A dial gauge at the back of a furnace shows the pressure in its vessel. The line between the two is wanted, 20 a year.

Datum: the bottom of the tube seat in the vessel's port; x right, y back, z up.
- The port points to the right and upward, 50° above level, square to y.
- The gauge's port points forward. The bottom of its seat is at x = 98.8, y = 844, z = 117.8.
- Both ports take 10 mm tube in twin ferrules, with seats 12 mm deep.
- Nitrogen, argon or vacuum; 10 bar at most; no steady flow.
- The line must come off with two spanners and go back without new parts.

The axes of the two ports meet at right angles, 154 mm from the vessel's seat. One 90° bend therefore joins them, with no joint between. The legs measure 154 and 844 mm to the corner.

I choose 316 tube, 10 mm outside with a 1 mm wall. Hard ferrules grip it cleanly, and it neither rusts nor sheds scale into the vessel. Pressure hardly loads it: 1 N/mm² x 4 / 1 gives 4 MPa.

The bend's centre line has a radius of 15 mm, which is tight for this tube and calls for a mandrel. It leaves 139 mm of straight tube at the short end, plenty for nut and ferrules. The ends are sawn square and deburred so that they bottom in their seats.

The model, in build123d:

```python
"""Gauge line tube, in its place in the furnace: x from the left wall, y back from the front panel, z up from the floor.

The brief's datum, the bottom of the seat in the vessel's port, is at x = 858.7, y = 495, z = 1440.2 here.
"""

from math import cos, radians, sin, tan
from build123d import *

DEPTH = 1425
AXIS_X, AXIS_Z = 590, 1120
PORT_R = (330, 400)
GAUGE_PORT = (50, 495)
SWEEP_Y = 420
GAS_PORTS = [(180, 285), (180, SWEEP_Y)]        # vent, feed
SAFETY_OUTLET = (42, 38)
VENT_PIPE_Z = AXIS_Z + PORT_R[1] + SAFETY_OUTLET[1]
DIAL_X, DIAL_Z = AXIS_X + (VENT_PIPE_Z - AXIS_Z) / tan(radians(GAUGE_PORT[0])), VENT_PIPE_Z  # the vessel's gauge looks out through the rear cover
DIAL_Y = DEPTH - 8
DIAL_LEG = 90
DEWAX_OUT = (80, -200)
DEWAX_FACE_Y = 835
NOZZLE_FACE_Y = 880
KF_GAP = 4
KF_LEG = 65
GASKET = 2
BALL_VALVE_LENGTH = 140
SPOOL_LENGTH = 130
ANGLE_LEG = 140
SPOOL_Y = NOZZLE_FACE_Y + 2 * GASKET + BALL_VALVE_LENGTH
STACK_Y = SPOOL_Y + SPOOL_LENGTH + ANGLE_LEG    # axis of angle valve and diffusion pump
RISER, STUB_ROOT = 205, 48                      # the roughing line stands this far right of and before the stack
RISER_X, RISER_Y = AXIS_X + RISER, STACK_Y - RISER
STUB_U = RISER - KF_LEG - KF_GAP
STUB_GAP, ROUGHING_BLOCK = 10, (60, 75, 40)     # the roughing pipe: two stubs welded into a block; its width, reach from the axis, height
ROUGHING_LENGTH = 2 * (STUB_U - STUB_ROOT) + STUB_GAP
ROUGHING_Z = AXIS_Z - KF_LEG - KF_GAP - ROUGHING_LENGTH
ROUGHING_AT = Vector(RISER_X, RISER_Y, ROUGHING_Z + ROUGHING_LENGTH / 2)
CONDENSER_NECK = 110
CONDENSER_AT = Vector(AXIS_X + DEWAX_OUT[0], DEWAX_FACE_Y + CONDENSER_NECK, AXIS_Z + DEWAX_OUT[1])
CONDENSER_TOP = ROUGHING_AT.Z + ROUGHING_BLOCK[2] / 2 - CONDENSER_AT.Z
CONDENSER_OUTLET = (41, 0, CONDENSER_TOP)
BYPASS_PORT = (0, -52, ROUGHING_BLOCK[2] / 2)   # a small valve behind the condenser starts the evacuation gently, and alone is open while binder comes off
BYPASS_Z = 1240
GAS_X, GAS_TUBE, GAS_WALL, TUBE_SEAT = 62, 10, 1, 12
GAS_BEND = 15                                   # the corners are bent, not mitred
REGULATOR_Y, REGULATOR_Z, REGULATOR_LEG = (1279, 1171), 868, 68
CHECK_Y = (1057, 960, 830, 752, 596, 470, 402)
CHECK_Z = 873
CHECK_PORT = 71
NEEDLES = list(zip(CHECK_Y, (711, 530, 530, 711)))
NEEDLE_LEG = 62
HEADER_Y, RELIEF_Z, RELIEF_LEG = 655, 840, 35
RELIEF_Y = (HEADER_Y, HEADER_Y + CHECK_Y[5] - CHECK_Y[4])
TEE_LEG, NITROGEN_Z, ARGON_Z, HEADER_Z = 40, 460, 390, (672, 556, 440)
BULKHEAD_END = 108
BULKHEAD_GAP = 18
IN_TEE, IN_NEEDLE, IN_CHECK = TEE_LEG - TUBE_SEAT, NEEDLE_LEG - TUBE_SEAT, CHECK_Z + TUBE_SEAT
IN_REGULATOR, IN_RELIEF = REGULATOR_Z - REGULATOR_LEG + TUBE_SEAT, RELIEF_LEG - TUBE_SEAT
HIGH_Z, LOW_Z = NEEDLES[0][1], NEEDLES[1][1]
PANEL_RUNS = {                                  # each tube's corners, from seat to seat
    "Fill supply tube": [(REGULATOR_Y[1] + IN_TEE, NITROGEN_Z), (REGULATOR_Y[0], NITROGEN_Z), (REGULATOR_Y[0], IN_REGULATOR)],
    "Sweep supply tube": [(REGULATOR_Y[1], NITROGEN_Z + IN_TEE), (REGULATOR_Y[1], IN_REGULATOR)],
    "Argon riser tube": [(CHECK_Y[0], ARGON_Z + IN_TEE), (CHECK_Y[0], HIGH_Z - IN_NEEDLE)],
    "Argon branch tube": [(CHECK_Y[0] - IN_TEE, ARGON_Z), (CHECK_Y[1], ARGON_Z), (CHECK_Y[1], LOW_Z - IN_NEEDLE)],
    "Short valve tube": [(CHECK_Y[0], HIGH_Z + IN_NEEDLE), (CHECK_Y[0], IN_CHECK)],
    "Long valve tube": [(CHECK_Y[1], LOW_Z + IN_NEEDLE), (CHECK_Y[1], IN_CHECK)],
    "Hand vent tube": [(HEADER_Y + IN_TEE, HEADER_Z[2]), (CHECK_Y[2], HEADER_Z[2]), (CHECK_Y[2], LOW_Z - IN_NEEDLE)],
    "Vent branch tube": [(HEADER_Y + IN_TEE, HEADER_Z[1]), (CHECK_Y[3], HEADER_Z[1]), (CHECK_Y[3], HIGH_Z - IN_NEEDLE)],
    "Middle header tube": [(HEADER_Y, HEADER_Z[1] + IN_TEE), (HEADER_Y, HEADER_Z[0] - IN_TEE)],
    "Relief tube": [(RELIEF_Y[0] - IN_RELIEF, RELIEF_Z), (CHECK_Y[4], RELIEF_Z), (CHECK_Y[4], IN_CHECK)],
    "Blow off tube": [(HEADER_Y - IN_TEE, HEADER_Z[0]), (RELIEF_Y[1], HEADER_Z[0]), (RELIEF_Y[1], RELIEF_Z - IN_TEE)],
    "Exhaust tube": [(HEADER_Y - IN_TEE, HEADER_Z[2]), (CHECK_Y[6] + IN_TEE, HEADER_Z[2])],
    "Dump tube": [(CHECK_Y[6], HEADER_Z[2] + IN_TEE), (CHECK_Y[6], IN_CHECK)],
}
AIR_VALVE_LEG = 32
METER_LEG = 62
CONNECTOR = 30
LINK_GAP = 6
BLOCK_FLAT = 14
AIR_VALVE_X = BULKHEAD_END + BULKHEAD_GAP + AIR_VALVE_LEG
BLOCK_FACE = AIR_VALVE_X + AIR_VALVE_LEG + LINK_GAP + CONNECTOR
BLOCK_X = BLOCK_FACE + BLOCK_FLAT
BLOCK_Z = CHECK_Z + CHECK_PORT
VENT_BLOCK, FEED_BLOCK = (370, 860), (930, 1310)
DROP_Z = BLOCK_Z - BLOCK_FLAT - CONNECTOR - LINK_GAP - AIR_VALVE_LEG  # the two nitrogen valves hang under the feed block
METER_Z = DROP_Z - AIR_VALVE_LEG - LINK_GAP - METER_LEG
IN_BULKHEAD, IN_VESSEL = BULKHEAD_END - TUBE_SEAT, AXIS_X - PORT_R[1] - CONNECTOR + TUBE_SEAT
LINE_X, LOOP_X, FEED_TURN_Y = 125, 150, 875
BYPASS_ENDS = [CONDENSER_AT + CONDENSER_OUTLET, ROUGHING_AT + BYPASS_PORT]
BYPASS_BENDS = [Vector(end.X, end.Y, BYPASS_Z) for end in BYPASS_ENDS]
BYPASS_WAY = (BYPASS_BENDS[1] - BYPASS_BENDS[0]).normalized()
BYPASS_AT = (BYPASS_BENDS[0] + BYPASS_BENDS[1]) / 2
GAUGE_TAP = Vector(AXIS_X, GAUGE_PORT[1], AXIS_Z) + Vector(cos(radians(GAUGE_PORT[0])), 0, sin(radians(GAUGE_PORT[0]))) * (PORT_R[1] + CONNECTOR - TUBE_SEAT)
GAS_RUNS = {name: [(GAS_X, y, z) for y, z in run] for name, run in PANEL_RUNS.items()} | {
    name: [(BLOCK_X, y, z + TUBE_SEAT), (BLOCK_X, y, z - 40), (LOOP_X, y, z - 40), (LOOP_X, y, REGULATOR_Z), (IN_BULKHEAD, y, REGULATOR_Z)]
    for name, y, z in zip(("Fill loop tube", "Sweep loop tube"), REGULATOR_Y, (DROP_Z - AIR_VALVE_LEG, METER_Z - METER_LEG))} | {
    "Vent line tube": [(BLOCK_X, VENT_BLOCK[0] - CONNECTOR + TUBE_SEAT, BLOCK_Z), (BLOCK_X, GAS_PORTS[0][1], BLOCK_Z),
                       (LINE_X, GAS_PORTS[0][1], BLOCK_Z), (LINE_X, GAS_PORTS[0][1], AXIS_Z), (IN_VESSEL, GAS_PORTS[0][1], AXIS_Z)],
    "Feed line tube": [(BLOCK_X, FEED_BLOCK[0] - CONNECTOR + TUBE_SEAT, BLOCK_Z), (BLOCK_X, FEED_TURN_Y, BLOCK_Z), (LINE_X, FEED_TURN_Y, BLOCK_Z),
                       (LINE_X, FEED_TURN_Y, AXIS_Z), (LINE_X, GAS_PORTS[1][1], AXIS_Z), (IN_VESSEL, GAS_PORTS[1][1], AXIS_Z)],
    "Bypass tube": [BYPASS_ENDS[0] + (0, 0, CONNECTOR - TUBE_SEAT), BYPASS_BENDS[0], BYPASS_AT - BYPASS_WAY * (AIR_VALVE_LEG - TUBE_SEAT)],
    "Gauge line tube": [GAUGE_TAP, (DIAL_X, GAUGE_PORT[1], DIAL_Z), (DIAL_X, DIAL_Y - DIAL_LEG + TUBE_SEAT, DIAL_Z)],
    "Short link tube": [(0, 0, 0), (0, 0, LINK_GAP + 2 * TUBE_SEAT)],
    "Bulkhead link tube": [(0, 0, 0), (0, 0, BULKHEAD_GAP + 2 * TUBE_SEAT)],
    "Long link tube": [(0, 0, 0), (0, 0, BULKHEAD_GAP + LINK_GAP + 2 * (AIR_VALVE_LEG + TUBE_SEAT))],
}
Y = Vector(0, 1, 0)
Z = Vector(0, 0, 1)
ORIGIN, CUT = Vector(0, 0, 0), Mode.SUBTRACT


def outline(corners):
    """A closed polygon; a third number rounds that corner."""
    with BuildSketch(mode=Mode.PRIVATE) as sketch:
        Polygon(*(c[:2] for c in corners), align=None)
        for c in corners:
            if len(c) > 2:
                fillet(sketch.vertices().sort_by_distance((c[0], c[1], 0))[0], c[2])
    return sketch.sketch


def turned(profile, along=Z, at=ORIGIN, mode=Mode.ADD):
    """A half section of (radius, length) corners, or a sketch of one, revolved about a line."""
    across = Plane(origin=at, z_dir=along).x_dir
    section = Plane(origin=at, x_dir=across, z_dir=across.cross(along)) * (outline(profile) if isinstance(profile, list) else profile)
    revolve(section, Axis(at, along), mode=mode)


def ring(outer, inner, start, end, along=Z, mode=Mode.ADD):
    """A plain ring between two radii."""
    turned([(inner, start), (outer, start), (outer, end), (inner, end)], along, mode=mode)


def bent(corners, d, radius, wall=0):
    """Rod or tube along a line of corners."""
    with BuildLine(mode=Mode.PRIVATE) as path:
        FilletPolyline(*corners, radius=radius)
    with BuildSketch(Plane(origin=corners[0], z_dir=Vector(corners[1]) - Vector(corners[0])), mode=Mode.PRIVATE) as section:
        Circle(d / 2)
        if wall:
            Circle(d / 2 - wall, mode=CUT)
    sweep(section.sketch, path.line)


def sleeve(outer, inner, length, along=Z):
    with BuildPart() as part:
        ring(outer / 2, inner / 2, 0, length, along)
    return part.part


def gas_tube(name):
    """A tube along its run, which begins at the origin."""
    corners = [Vector(p) - Vector(GAS_RUNS[name][0]) for p in GAS_RUNS[name]]
    if len(corners) == 2:
        return sleeve(GAS_TUBE, GAS_TUBE - 2 * GAS_WALL, corners[1].length, corners[1].normalized())
    with BuildPart() as part:
        bent(corners, GAS_TUBE, GAS_BEND, GAS_WALL)
    return part.part


def copies(name, piece, places):
    piece.label = name
    return [(place if isinstance(place, Location) else Pos(place)) * piece for place in places]


second_tubes = {"Short valve tube": [Y * (CHECK_Y[3] - CHECK_Y[0])], "Long valve tube": [Y * (CHECK_Y[2] - CHECK_Y[1])],
                "Middle header tube": [Z * (HEADER_Z[2] - HEADER_Z[1])], "Relief tube": [Y * (RELIEF_Y[1] - RELIEF_Y[0])]}
tubes = lambda name: copies(name, gas_tube(name), [Vector(GAS_RUNS[name][0]) + shift for shift in (ORIGIN, *second_tubes.get(name, ()))])

result = [*tubes('Gauge line tube')][0]
```
